This toothed pulley turns a robot's wrist shaft, at 3,580 rpm and up to 3.2 Nm, from a 22-tooth pulley, whose own rim guides the belt at the rear, at 11:18 through an HTD 5M belt 9 mm wide. It is fitted last, when the shaft's far end is buried and can't be backed up against a press. All stations count rearward from the rear face of the shaft's 20 × 37 × 9 bearing, whose inner ring, 27.6 mm across, the pulley must clamp: another belt wheel, 56 mm across, ends at 1 mm; a 5 × 3 × 10 key, sunk 1.4 mm into the shaft, is centred at 8 mm; the belt runs from 6 to 15 mm; and an M20 × 1 thread for a 6 mm lock nut runs from 14.5 mm to the shaft's end at 23 mm. The shaft measures 19.98 mm. 1,500 are needed a year.

No press is allowed, so the bore is 20.02 mm and slides on with 0.04 mm of play. The key takes the torque, and the lock nut draws the pulley against the bearing's inner ring.

A length of 16 mm ends the pulley 1.5 mm past the start of the thread, so the nut can always pull tight, and its 6 mm still fit on the shaft. The front hub is 26.5 mm across and 3 mm long: it touches the inner ring only and keeps the rim 2 mm off the wheel ahead.

The ratio gives 36 teeth, 56.2 mm across and 11 mm wide for the 9 mm belt. The belt's pull is 3.2 / 0.0286 = 112 N at peak, light enough for aluminium. I turn the pulley from 6061-T6, broach the keyway and mill the grooves. A rim of 61.2 mm guides the belt at the front.

The part in FreeCAD (millimetres):

```python
"""Tube pulley."""

import math
import FreeCAD as App
import Part
from FreeCAD import Vector

ORIGIN, Z = Vector(), Vector(0, 0, 1)
TIGHT = 0.02  # added to the bore here, so that the pulley slides on


def spread(count, start=0):
    return tuple(start + k * 360 / count for k in range(count))


def turn(profile, origin=ORIGIN, axis=Z):
    """Revolves a profile of (radius, station) about an axis."""
    points = [Vector(r, 0, z) for r, z in profile]
    return Part.Face(Part.makePolygon(points + points[:1])).revolve(origin, axis, 360)


class Key:
    """Parallel key, DIN 6885. sunk: its depth in the shaft."""

    def __init__(self, width, height, length, sunk):
        self.width = width
        self.height = height
        self.length = length
        self.sunk = sunk

    def reach(self, shaft):
        """From the axis to the floor of the hub's keyway."""
        return shaft / 2 - self.sunk + self.height + 0.2


FLAT_KEY = Key(5, 3, 10, 1.4)


def keyway(key, shaft, z0, z1):
    return Part.makeBox(key.reach(shaft), key.width, z1 - z0, Vector(0, -key.width / 2, z0))


BELT_PITCH = 5
BELT_WIDTH = 9
GROOVE_R, GROOVE_DEEP, TOOTH_TIP_R = 1.65, 2.25, 0.5
TUBE_PULLEY_TEETH = 36
PULLEY_FACE, PULLEY_RIM, RIM_HIGH = BELT_WIDTH + 2, 2, 2.5
BELTS_AT = {"A4": -27, "A5": -42}
A5_END = 20
PULLEY_LENGTH = PULLEY_RIM + PULLEY_FACE


def pulley_r(teeth):
    return round(teeth * BELT_PITCH / math.tau - 0.57, 2)


def grooves(teeth, floor, height):
    """Round grooves between rounded tips."""
    centre, tips = pulley_r(teeth) - GROOVE_DEEP + GROOVE_R, GROOVE_R + TOOTH_TIP_R
    land, air = centre + TOOTH_TIP_R, tips + 2
    bulge = TOOTH_TIP_R * math.sqrt(0.5)

    def arc(*points):
        return Part.Arc(*[Vector(x, y, floor) for x, y in points]).toShape()

    edges = [
        arc((land, -tips), (centre + bulge, -tips + bulge), (centre, -GROOVE_R)),
        arc((centre, -GROOVE_R), (centre - GROOVE_R, 0), (centre, GROOVE_R)),
        arc((centre, GROOVE_R), (centre + bulge, tips - bulge), (land, tips)),
    ]
    outside = [(land, tips), (land, air), (land + 4, air), (land + 4, -air), (land, -air), (land, -tips)]
    edges += Part.makePolygon([Vector(x, y, floor) for x, y in outside]).Edges
    groove = Part.Face(Part.Wire(edges)).extrude(Vector(0, 0, height))
    return [groove.rotated(ORIGIN, Z, a) for a in spread(teeth)]


TUBE_PULLEY_LENGTH = BELTS_AT["A4"] - BELTS_AT["A5"] + 1

# Along z: hub, rim, teeth
shaft = A5_END + TIGHT
hub_r, hub_end = 26.5 / 2, TUBE_PULLEY_LENGTH - PULLEY_LENGTH
start = hub_end + PULLEY_RIM
r, b, n = pulley_r(TUBE_PULLEY_TEETH), shaft / 2, TUBE_PULLEY_LENGTH
rim_r = round(r + RIM_HIGH, 1)
profile = [
    (b + 0.5, 0),
    (hub_r, 0),
    (hub_r, hub_end),
    (rim_r, hub_end),
    (rim_r, start),
    (r, start),
    (r, n - 0.5),
    (r - 0.5, n),
    (b, n),
    (b, 0.5),
]

pulley = turn(profile)
pulley = pulley.cut(keyway(FLAT_KEY, shaft, 0, n))
pulley = pulley.cut(grooves(TUBE_PULLEY_TEETH, start, n - start))

result = pulley.removeSplitter()
Part.show(result)
```
